Design the firing button of a hand desoldering pump. It catches the cocked plunger rod, and a finger press lets it go. Heights are from the rod's axis, outwards positive.

- It slides in a blind bore, 7.4 mm across, square to the rod. The floor is at −8.3 mm and the cap's outside at +10 mm.
- The 5 mm rod passes through it and must keep it from falling out.
- The rod has a neck, 3 mm thick and 7.4 mm long, with a square shoulder at its front end. The button must move into the neck by at least 0.8 mm when it arrives, and hold 21 N on that shoulder, shot after shot, greased.
- Pressed fully, it must not touch the rod.
- A spring stands on the floor: 4 mm outside, 7.5 mm free, 2.4 mm solid.
- Fingers press with up to 50 N.
- We need 30,000 a year.

The latch edge slides under load at every shot, so the button is stainless 303, turned from bar and passivated. Flat and cross hole are milled in one set-up to keep them square to each other.

At 7.2 mm across it has 0.1 mm of play all round. The cross hole is 5.6 mm. While its lower wall rides on the rod, the foot is 0.4 mm off the floor. Pressed home, the hole clears the rod by 0.4 mm below and 0.2 mm above. When the neck arrives, the button rises 1 mm.

A flat 0.8 mm deep faces the shoulder. The load then lies on a plane, which also keeps the button from turning, and the body is 6.4 mm thick along the rod, an easy fit in the 7.4 mm neck.

A pocket in the foot, 4.2 mm wide and deep, holds the spring upright. The button is 20 mm long and stands 2.1 mm proud while riding, and still 1.7 mm when pressed.

The model, in CadQuery:

```python
"""Button. z = 0 is the foot; the rod passes along x, and the flat, on the -x side, meets the rod's shoulder."""

import cadquery as cq

BODY_D = 20
EDGE = 0.2  # break on the rim of the foot
BUTTON_FLOOR = 8.3  # under the axis
ROD_D = 5  # bright bar h9
BUTTON_D, BUTTON_TOP_D, BUTTON_BEVEL_L = 7.2, 5.6, 0.9
BUTTON_PROUD = 2.1
BUTTON_PRESS = 0.4  # from riding on the rod down to the floor of its bore
BUTTON_FOOT = BUTTON_FLOOR - BUTTON_PRESS
BUTTON_L = BUTTON_FOOT + BODY_D / 2 + BUTTON_PROUD
EYE_D = 5.6  # cross hole: pressed home, it clears the rod by 0.4 below and 0.2 above
EYE_AT = BUTTON_FOOT + (EYE_D - ROD_D) / 2
FLAT_L, FLAT_DEPTH = 8, 0.8  # the rod's shoulder bears on this face, and so keeps the button from turning
POCKET_D, POCKET_DEPTH = 4.2, 4.2

button = (
    cq.Workplane("XZ")
    .polyline([
        (0, 0),
        (BUTTON_D / 2 - EDGE, 0),
        (BUTTON_D / 2, EDGE),
        (BUTTON_D / 2, BUTTON_L - BUTTON_BEVEL_L),
        (BUTTON_TOP_D / 2, BUTTON_L),
        (0, BUTTON_L),
    ])
    .close()
    .revolve(360, (0, 0, 0), (0, 1, 0))
)
pocket = cq.Workplane("XY").circle(POCKET_D / 2).extrude(POCKET_DEPTH)
flat = cq.Workplane("XY", origin=(-BUTTON_D / 2, 0, BUTTON_FOOT)).box(2 * FLAT_DEPTH, BUTTON_D, FLAT_L)
eye = cq.Workplane("YZ", origin=(0, 0, EYE_AT)).circle(EYE_D / 2).extrude(BUTTON_D, both=True)

result = button.cut(pocket).cut(flat).cut(eye)
```
